Four electronic units have to go into a sealed case as one bench-wired tray, in three boats a year. The case is 174 x 174 mm inside, with 12 mm round posts centred at (±82, ±82) from its middle. It offers four M3 threaded supports at (2, -70), (-66, 12), (66, 12) and (22, 70). The units have M3 holes and must stand at least 6 mm clear of the tray: the autopilot on 54 x 50 mm centred at (-40, -30), the computer on 80 x 28 mm at (-27, 47), the radio on two holes 36 mm apart across the case at (51, 44), and a supervisor board on 42 x 62 mm at (42, -30). Together they weigh under 0.25 kg. The boat pitches and knocks against landing stages, but the case stays dry.

A flat plate with many holes at exact places is a laser job, with no tool and no bend. Aluminium 5052-H32, 1.5 mm thick, holds pressed-in standoffs, and under 0.25 kg on four supports hardly bends it.

The plate is 152 x 162 mm, so it drops past the case walls with 11 and 6 mm to spare. Its corners have a 12 mm radius. With square corners it would all but touch the lid posts; the radius leaves about 4 mm.

Four 3.4 mm holes meet the supports, and fourteen of 4.2 mm take standoffs 8 mm long, pressed in from below, which leave 6.5 mm under the units. Three windows lie under the autopilot, computer and supervisor board and remove about 28 g. They stay at least 4.9 mm from the standoff holes, which leaves metal to press against.

The part in FreeCAD (millimetres):

```python
"""Board carrier."""

import FreeCAD as App
import Part
from FreeCAD import Vector

STANDOFF_HOLE = 4.2
CARRIER, CARRIER_T = (152, 162), 1.5
CARRIER_SCREWS = [(2, -70), (-66, 12), (66, 12), (22, 70)]
CARRIER_WINDOWS = [(-40, -30, 38, 66), (-27, 47, 62, 44), (42, -30, 28, 66)]
AUTOPILOT = {"size": (45, 70, 15), "at": [(-40, -30)], "ears": [(x, y) for x in (-27, 27) for y in (-25, 25)],
             "terminals": {"port": (-12, -24), "starboard": (0, -24), "battery": (14, -20), "power": (16, -6), "receiver": (-16, 4), "mode": (-16, 16), "power out": (-2, 10), "supervisor": (16, 14), "radio": (12, 28), "computer": (-8, 28)}}
COMPUTER = {"size": (70, 52, 14), "at": [(-27, 47)], "ears": [(x, y) for x in (-40, 40) for y in (-14, 14)], "terminals": {"autopilot": (-25, -16), "power": (-4, -16), "antenna": (26, -8), "camera": (-20, -4)}}
RADIO = {"size": (26, 40, 10), "at": [(51, 44)], "ears": [(-18, 0), (18, 0)], "terminals": {"autopilot": (-5, -12), "antenna": (3, 8)}}
SUPERVISOR = {"at": [(42, -30)], "ears": [(x, y) for x in (-21, 21) for y in (-31, 31)], "terminals": {"power": (8, -22), "relay": (-8, -22), "autopilot": (-19, 8), "lamp": (-8, 24), "probe": (8, 24)}}
CASE_UNITS = [AUTOPILOT, COMPUTER, RADIO, SUPERVISOR]


def ears_of(*units):
    return [(x + dx, y + dy) for unit in units for x, y in unit["at"] for dx, dy in unit["ears"]]


def rounded_plate(x, y, width, height, radius):
    box = Part.makeBox(width, height, CARRIER_T, Vector(x - width / 2, y - height / 2, 0))
    return box.makeFillet(radius, [e for e in box.Edges if e.BoundBox.ZLength > CARRIER_T / 2])


carrier = rounded_plate(0, 0, *CARRIER, 12)
cutters = [rounded_plate(x, y, *size, 6) for x, y, *size in CARRIER_WINDOWS]
cutters += [Part.makeCylinder(3.4 / 2, CARRIER_T + 2, Vector(x, y, -1)) for x, y in CARRIER_SCREWS]
cutters += [Part.makeCylinder(STANDOFF_HOLE / 2, CARRIER_T + 2, Vector(x, y, -1)) for x, y in ears_of(*CASE_UNITS)]

result = carrier.cut(cutters)
Part.show(result)
```
